- Carries the undriven end of a floor robot's sweeping roller, and lifts out with the roller for cleaning.
- Datum: the roller's axis; distances run outward from the roller's middle (mm).
- Sealed ball bearing 623-2RS (3 x 10 x 4) on the roller's pin, from 67 to 71. The pin ends at 71. Pin and inner ring turn; the outer ring must not.
- The roller's turning flange ends at 64; a 5.1 boss runs on from it to the bearing's inner ring at 67.
- Housing wall, 69.5 to 71.5, with a slot open below: 13.2 wide at the axis, its sides leaning out 4 degrees below that, its roof rounded to suit.
- A removable guard supports the cap on a flat 10 wide, 6.5 below the axis, from 68 to 71.6, and has a stop face at 73.5.
- Load: 5 N radially when the roller jams.
- Hair and dust all round. 100,000 a year.

Hair is the enemy here, so the cap is a closed cup: the bearing's outer side is never exposed. On its inner side the rim runs on past the bearing to 64.5, which leaves a gap of 0.5 mm to the turning flange. A rim that ended at 66.5, just past the bearing, would leave 2.5 mm, enough for hair to wind onto the roller's boss and pack against the bearing's seal. At 5 N, moulded ABS is strong enough.

Outside, its upper half is round, 13 mm across, and fits the 13.2 slot. A plain cylinder would go in at any angle, but only friction would keep it from turning, and that isn't enough: under half the weight of a roller of some 45 g it would hold about 0.3 x 0.22 N x 6.5 mm = 0.4 N mm, which the drag of the bearing's rubber seals can reach, and hair adds to that. It could spin with the roller and wear in its slot. So the lower half is square, 13 mm wide, with a flat 6.5 below the axis that sits on the guard's. To turn, the cap would have to rise 2.7 mm onto a corner, and the slot's roof leaves it about 0.2. It goes in only with that flat toward the guard; the slot's round roof refuses it any other way.

The bearing presses into a 9.96 mm seat, 0.04 under its size. Save at the two square corners, the wall round it is about 1.5 mm, thin enough to give a little. Only the inner 2.9 mm of the seat is straight; the mouth is conical and guides the bearing in.

Behind the seat a 7.5 mm recess, 1 deep, keeps the turning ring and the pin's end off the plastic. The cup runs from 64.5 to 73.3, which leaves 0.5 mm to the flange and 0.2 mm to the stop.

The part in FreeCAD (millimetres):

```python
"""Bearing cap. Holds the idle end's 623 bearing; z runs outward from the roller's middle, and y up from the guard."""

import math
import FreeCAD as App
import Part
from FreeCAD import Vector

DRAFT = 0.6
ROLLER_Y = 64


def pad(r, start, end):
    """A half round above a square-cornered half, narrowing by the draft from start to end."""
    high = end - start
    top = r - high * math.tan(math.radians(DRAFT))
    sections = []
    for s, z in ((r, start), (top, end)):
        corners = [Vector(-s, 0, z), Vector(-s, -s, z), Vector(s, -s, z), Vector(s, 0, z)]
        sections.append(Part.makePolygon(corners + corners[:1]))
    square = Part.makeLoft(sections, True, True)
    half_round = Part.makeCone(r, top, high, Vector(0, 0, start), Vector(0, 0, 1), 180)
    return square.fuse(half_round).removeSplitter()


def seat(d, mouth, floor):
    """A bearing's seat: a conical lead-in, then a straight land that grips it."""
    land = floor - 2.9
    r = d / 2 + 0.03
    lead_in = Part.makeCone(r + (land - mouth) * math.tan(math.radians(3)), r, land - mouth, Vector(0, 0, mouth))
    return drill(d, mouth, floor).fuse(lead_in)


def drill(d, start, end):
    return Part.makeCylinder(d / 2, end - start, Vector(0, 0, start))


cap = pad(6.5, ROLLER_Y + 0.5, ROLLER_Y + 9.3)  # square below, so that the guard keeps it from turning
cap = cap.cut(seat(9.96, ROLLER_Y + 0.5, ROLLER_Y + 7))  # the rim runs on past the bearing, to keep hair out
cap = cap.cut(drill(7.5, ROLLER_Y, ROLLER_Y + 8))

result = cap.removeSplitter()
Part.show(result)
```
